A robot's waste box has a tub below and a lid with a germicidal lamp above. The hood joins them, and comes off so that the inner bin can be lifted out. Heights count from the ledge in the tub on which it stands.

- Ribs round the ledge leave 172 x 318 mm for the hood's foot. They belong to the tub's dark collar, which stands 14 mm up all round.
- The inner bin's rim, 148 x 292 mm, stands 46 mm up.
- The lid's foam seal, 132 x 278 mm outside and 5 mm wide, closes on a level face 86 mm up. Waste drops through inside it.
- Two lid hinges on the front wall, 80 mm to each side of the middle, each with two M4 screws 25 mm apart, 75 mm up. A 3 mm metal plate backs them inside the wall, from 20 to 80 mm up. A hand on the open lid gives 5 N m.
- A 5 mm latch pin enters each end wall at mid-width, 7 mm up, and must hold the hood down. It comes through a 6 mm hole in the collar, which the latch's arm, 34 mm wide, covers from outside.
- No ultraviolet light may escape.
- 25 a year.

The hood is a box without a floor, so it can be drawn in one piece into a hollow mould, which also sets its outside size. Black ABS sheet stops the lamp's light. The walls are 2.5 mm thick and lean in 3° for release; the crown draws down to 2.1 mm.

Its foot is 171 x 317 mm, half a millimetre inside the ribs all round. At the bin's rim the walls still clear by over 6 mm, and the plate behind the hinges by 3.7 mm.

The opening is 120 x 266 mm with 12 mm corners. It stays 1 mm inside the foam seal all round and leaves a crown 21 mm wide, which keeps the thin top stiff under the foam.

The latch holes are 8 mm for a 5 mm pin. Their centres sit 1.4 mm above the pin's, so the lower edge lies only 0.1 mm under it: easy to enter, with almost no lift. Light that passes the pins slopes down from the lamp and lands on the tub's collar, which stands 1 mm higher than the holes. What slips past the pin through the collar's own hole stops at the latch's arm. The hinge screws get 4.5 mm holes, and the metal plate spreads their pull over the wall.

The part in FreeCAD (millimetres):

```python
"""Waste hood."""

import math

import FreeCAD as App
import Part
from FreeCAD import Vector

PLATE_T = 5  # scanner, deck and shelf plates
SCANNER_Z = 177
SCANNER_TOP = SCANNER_Z + PLATE_T
UPPER_POST_L = 115
SKIN_T = 2.5
BED = 0.1  # gap between a formed piece and what stands on it; empty under the hood
DRAFT = 3
DECK_Z = SCANNER_TOP + UPPER_POST_L
DECK_TOP = DECK_Z + PLATE_T + SKIN_T + BED
HINGE_HOLES = 25
TUB = (146, 292)  # inside, at the floor
TUB_LEDGE_Z = 106
TUB_LEDGE = 11
HOOD = (171, 317, 86)
HOOD_R, HOOD_EDGE_R = 24, 6
HOOD_CROWN_T = 2.1  # the sheet draws thinner here
HOOD_OPENING, OPENING_R = (120, 266), 12
TUB_Z = DECK_TOP + BED
HOOD_Z = TUB_Z + TUB_LEDGE_Z + BED
WASTE_HINGE_Y, WASTE_HINGE_Z = 80, 1.5
LATCH_SCREW_Z = 68
LATCH_PIN_Z = 113
LATCH_PIN_D = 5
CATCH_HOLE_D = 8
CATCH_PLAY = 0.1
CLEAR = {3: 3.4, 4: 4.5, 5: 5.5, 6: 6.6, 8: 9}


def sin(angle):
    return math.sin(math.radians(angle))


def cos(angle):
    return math.cos(math.radians(angle))


def tan(angle):
    return math.tan(math.radians(angle))


def shift(x, y, z):
    return App.Placement(Vector(x, y, z), App.Rotation())


def facing(point, way, along):
    """A place whose z axis points that way."""
    z_dir, x_dir = Vector(*way), Vector(*along)
    return App.Placement(Vector(*point), App.Rotation(x_dir, z_dir.cross(x_dir), z_dir, "ZXY"))


def rounded_rectangle(length, width, radius, z):
    x, y = length / 2 - radius, width / 2 - radius
    up = Vector(0, 0, 1)
    return Part.Wire([
        Part.makeCircle(radius, Vector(x, y, z), up, 0, 90),
        Part.makeLine(Vector(x, y + radius, z), Vector(-x, y + radius, z)),
        Part.makeCircle(radius, Vector(-x, y, z), up, 90, 180),
        Part.makeLine(Vector(-x - radius, y, z), Vector(-x - radius, -y, z)),
        Part.makeCircle(radius, Vector(-x, -y, z), up, 180, 270),
        Part.makeLine(Vector(-x, -y - radius, z), Vector(x, -y - radius, z)),
        Part.makeCircle(radius, Vector(x, -y, z), up, 270, 360),
        Part.makeLine(Vector(x + radius, -y, z), Vector(x + radius, y, z)),
    ])


def tapered(length, width, radius, z0, z1, draft):
    """A block with round corners whose walls lean in by draft as they rise."""
    lean = (z1 - z0) * tan(draft)
    bottom = rounded_rectangle(length, width, radius, z0)
    top = rounded_rectangle(length - 2 * lean, width - 2 * lean, radius - lean, z1)
    return Part.makeLoft([bottom, top], True, True)


HOOD_FRONT = -HOOD[0] / 2 + HOOD[2] * tan(DRAFT)  # the hood's front wall at its top
HINGE_SEATS = [facing((HOOD_FRONT + WASTE_HINGE_Z * tan(DRAFT), s * WASTE_HINGE_Y, WASTE_HINGE_Z), (-cos(DRAFT), 0, sin(DRAFT)), (sin(DRAFT), 0, cos(DRAFT))) for s in (-1, 1)]
HOOD_SCREWS = [seat * shift(-HINGE_HOLES / 2, d * HINGE_HOLES / 2, 0) for seat in HINGE_SEATS for d in (-1, 1)]
TUB_END = TUB[1] / 2 + SKIN_T / cos(DRAFT) + (LATCH_SCREW_Z - SKIN_T) * tan(DRAFT)
LATCH_SEATS = [facing((0, s * TUB_END, LATCH_SCREW_Z), (0, s * cos(DRAFT), -sin(DRAFT)), (-s, 0, 0)) for s in (-1, 1)]
LATCH_ARM = (LATCH_PIN_Z - LATCH_SCREW_Z + TUB_LEDGE * sin(DRAFT)) / cos(DRAFT)
LATCH_PINS = [seat * shift(0, LATCH_ARM, TUB_LEDGE) for seat in LATCH_SEATS]


def hood_solid(inset):
    top = HOOD[2] - inset * HOOD_CROWN_T / SKIN_T
    solid = tapered(HOOD[0] - 2 * inset, HOOD[1] - 2 * inset, HOOD_R - inset, 0, top, DRAFT)
    rim = [e for e in solid.Edges if e.CenterOfMass.z > top - 0.01]
    return solid.makeFillet(HOOD_EDGE_R - inset, rim)


def drill(place, diameter, length):
    """A cylinder centred on the place, along its z axis."""
    return Part.makeCylinder(diameter / 2, length, Vector(0, 0, -length / 2)).transformed(place.toMatrix())


HOOD_HINGE_HOLES = [shift(0, 0, HOOD[2]) * place for place in HOOD_SCREWS]
HOOD_LATCH_HOLES = [shift(0, 0, (CATCH_HOLE_D - LATCH_PIN_D) / 2 - CATCH_PLAY + TUB_Z - HOOD_Z) * place for place in LATCH_PINS]

hood = hood_solid(0).cut(hood_solid(SKIN_T))
opening = Part.Face(rounded_rectangle(*HOOD_OPENING, OPENING_R, HOOD[2]))
hood = hood.cut(opening.extrude(Vector(0, 0, -2 * SKIN_T)))
for place in HOOD_HINGE_HOLES:
    hood = hood.cut(drill(place, CLEAR[4], 10))
for place in HOOD_LATCH_HOLES:
    hood = hood.cut(drill(place, CATCH_HOLE_D, 24))

result = hood
Part.show(result)
```
